- Covers a robot's tool cabinet and finishes it to the eye, while the arm reaches in from above.
- Datum: x = 0 on the robot's centre plane, y = 0 at the cabinet's front, z = 0 on the top edge of its walls.
- Walls: steel sheet 1.2 thick. Outer faces at x = −72, at x = 240 (y 0 to 168) and at y = 268.8. From y = 226 back, the right wall stands at x = 190; its top edge lies lower there, at z = −24, and so does the rear wall's from x = 182 on. Two front flanges reach up to z = 0: from x = 240 in to x = 220, with the outer face at y = −1.2, and from x = −72 out to x = −96, at y = 1.2 to 2.4.
- 3.4 holes in the wall at x = 240: y = 74, z = −10, −28 and −46. In the rear wall: x = −40 and 160, z = −12.
- Kept free for the hand: the area with corners (5, 0), (5, 105), (60, 140) and (185, 0).
- Splashes, cleaners, a hand leaning on it. White.
- 40 a year.

The free area turns a plain lid into a curved one, with a notch from the front edge back to y ≈ 155. Bending and welding that from sheet is slow work, so it is printed in PA12 and painted white.

A rim 13 high lies on the walls and overhangs them by about 2, so most of the raw sheet edges disappear. Two stay bare: the lowered one at x = 190, where the skirt shows, and 22 of the left flange's, which runs out past the rim. A hand that leans on the lid can slip onto them. Both are edges of the sheet that forms the rear wall, so its designer is asked to deburr them and to round the flange's outer corner to 5, before the sheet is painted. A skirt 24 deep drops inside the walls with 0.2 to 0.6 of play and locates the lid. Its wall is 2.5 and the roof is 3, stiffened by the skirt that follows the notch.

The screws go in from outside. Behind each group of holes stands a solid block, 10 deep, for thread-cutting screws. The one at the side reaches down past the skirt, because the lowest hole is 46 under the edge. The skirt has two slots 4 wide and 18 high, and a tongue 5 thick stands out at the rear.

The part in build123d (millimetres):

```python
"""Cabinet top. Here z = 0 is the skirt's lower edge, 24 under the top edge of the walls; WALL_TOP, LID_Z, LID_SKIRT and the holes' heights count from the floor."""

import math
from build123d import *

CABINET_X = (-72, 240)
CABINET_D = 270
SHEET = 1.2
POST_X = 190
WALL_TOP = 992
LID_Z = 1005
LID_SKIRT = 968
LID_SLOT, LID_SLOTS = (4, 18), [((18, 153), 122), ((POST_X - 3, 256), 0)]  # width and height; place and direction


def grid(us, vs):
    return [(u, v) for u in us for v in vs]


def both(v):
    return (-v, v)


def moved(points, u, v):
    return [(a + u, b + v) for a, b in points]


LID_SIDE_HOLES = grid([74], (946, 964, 982))
LID_BACK_HOLES = grid((-40, 160), [980])
WAYS = {"+X": (1, 0, 0), "-X": (-1, 0, 0), "+Y": (0, 1, 0), "-Y": (0, -1, 0), "+Z": (0, 0, 1), "-Z": (0, 0, -1)}
CUT = Mode.SUBTRACT
CENTRE = [(0, 0)]


def point(axis, level, u, v):
    return {"X": (level, u, v), "Y": (u, level, v), "Z": (u, v, level)}[axis]


def spots(way, level, points):
    """Places on a face that looks along way."""
    return [Plane(point(way[1], level, u, v), z_dir=WAYS[way]).location for u, v in points]


def across(axis, level):
    return {"X": Plane.YZ.offset(level), "Y": Plane.XZ.offset(-level), "Z": Plane.XY.offset(level)}[axis]


def outline(*corners):
    """A face through corners (u, v) or (u, v, radius)."""
    bends = []
    for k, corner in enumerate(corners):
        here, before, after = Vector(corner[:2]), Vector(corners[k - 1][:2]), Vector(corners[(k + 1) % len(corners)][:2])
        a, b, r = (before - here).normalized(), (after - here).normalized(), corner[2] if len(corner) > 2 else 0
        half = math.radians(a.get_angle(b)) / 2
        bends.append((here + a * (r / math.tan(half)), here + (a + b).normalized() * (r / math.sin(half) - r), here + b * (r / math.tan(half))) if r else (here,))
    edges = []
    for bend, following in zip(bends, bends[1:] + bends[:1]):
        if len(bend) == 3:
            edges.append(Edge.make_three_point_arc(*bend))
        if (bend[-1] - following[0]).length > 1e-6:
            edges.append(Edge.make_line(bend[-1], following[0]))
    return Face(Wire(edges))


def box_outline(u0, u1, v0, v1, r=0):
    return outline((u0, v0, r), (u1, v0, r), (u1, v1, r), (u0, v1, r))


def prism(face, axis, start, end, mode=Mode.ADD):
    extrude(across(axis, start) * face, amount=end - start, dir=WAYS["+" + axis], mode=mode)


def block(x0, x1, y0, y1, z0, z1, mode=Mode.ADD, r=0):
    prism(box_outline(x0, x1, y0, y1, r), "Z", z0, z1, mode)


def rod(d, axis, start, end, points=CENTRE, mode=Mode.ADD):
    with Locations(*spots("+" + axis, (start + end) / 2, points)):
        Cylinder(d / 2, abs(end - start), mode=mode)


def hole(d, way, level, points, depth):
    rod(d, way[1], level, level - depth * int(way[0] + "1"), points, CUT)


TRAY_RIGHT = CABINET_X[1] - SHEET
BACK_Y = CABINET_D - SHEET


def cabinet_plan(inset):
    """The top's outline, with the notch that the wrist comes down through."""
    left, right, front, rear = CABINET_X[0] - 2 + inset, CABINET_X[1] + 2 - inset, -3 + inset, CABINET_D + 1 - inset
    post = POST_X + 2 - inset
    return outline((right, front, 3), (right, 202, 6), (post, 218, 6), (post, rear, 4), (left, rear, 4), (left, front, 4), (0, front, 5), (0, 165, 45), (78, 150, 50), (200, front, 8))


rim, top = WALL_TOP - LID_SKIRT, LID_Z - LID_SKIRT
side, rear = TRAY_RIGHT - 0.2, BACK_Y - SHEET - 0.2
with BuildPart() as lid:
    prism(cabinet_plan(0), "Z", rim, top)
    prism(cabinet_plan(3.6), "Z", 0, rim)
    block(135, 197, CABINET_D - 15, 312, top - 5, top, r=12)
    with BuildSketch():
        add(cabinet_plan(3.6))
        offset(amount=-2.5)
    extrude(amount=top - 3, mode=CUT)
    block(side - 10, side, LID_SIDE_HOLES[0][0] - 8, LID_SIDE_HOLES[0][0] + 8, -30, rim)
    for x, _ in LID_BACK_HOLES:
        block(x - 7, x + 7, rear - 10, rear, 4, rim)
    for at, angle in LID_SLOTS:
        prism(Pos(at) * Rot(0, 0, angle) * box_outline(*both(9), *both(LID_SLOT[0] / 2)), "Z", 3, 3 + LID_SLOT[1], CUT)
    hole(2.3, "+X", side, moved(LID_SIDE_HOLES, 0, -LID_SKIRT), 10)
    hole(2.3, "+Y", rear, moved(LID_BACK_HOLES, 0, -LID_SKIRT), 10)

result = lid.part
```
